The battery box of a submersible slides between two painted steel rails to trim the boat. Its aluminium sides must not rub on them. One sliding face is needed for each side.

Datum: a level line of four M12 screws, at 110 and 330 mm either side of the middle.
- Behind the part is a flat aluminium pad, 800 mm long, from 90 mm below the line to 30 mm above it.
- In front, a runner bar 60 mm high, centred on the line, is clamped on by the same screws. It rests on the rail's top.
- The rail's side face starts 30 mm below the line and is 100 mm high, with its edges rounded to 15 mm. It stands 7.2 mm from the pad.
- Leave 2 to 3 mm of play at the rail.
- Travel 235 mm at 20 mm/s; side load up to 8.6 kN.
- Seawater, no grease.
- Four a year.

The gap settles the thickness: 7.2 mm less 2.5 mm of play leaves about 4.7, and acetal sheet comes at 4.76 mm. Acetal slides on paint without grease, takes up little water, and keeps the aluminium from touching steel in the sea.

The sheet is cut 800 × 120 mm, the size of the pad, so the pad backs it everywhere. The runner bar clamps its upper half. The lower 60 mm hangs beside the rail and does the guiding. The rail's rounded edge leaves 45 mm of that strip to bear, where 8.6 kN is only 8,600 / (800 × 45) = 0.24 MPa, so wear should be slow.

Four 13.5 mm holes take the runner's own screws, and no screw head stands in the sliding face. The corners are rounded to 10 mm, so they don't dig into the paint. A router cuts the outline and the holes in one clamping.

CAD program (CadQuery, mm):

```python
"""Runner liner. Guides the box between the rails, with 2.5 of play a side."""

import cadquery as cq

CLEAR = {3: 3.4, 4: 4.5, 5: 5.5, 6: 6.6, 8: 9, 10: 11, 12: 13.5, 16: 17.5, 20: 22, 24: 25}
T5 = 4.76

RUNNER_LENGTH = 800
RUNNER_SCREW_XS = (-330, -110, 110, 330)
thickness = T5
hole = CLEAR[12]

result = (
    cq.Workplane("XY")
    .center(0, -30)
    .rect(RUNNER_LENGTH, 120)
    .extrude(thickness)
    .edges("|Z")
    .fillet(10)
    .cut(
        cq.Workplane("XY")
        .pushPoints([(x, 0) for x in RUNNER_SCREW_XS])
        .circle(hole / 2)
        .extrude(thickness)
    )
)
```
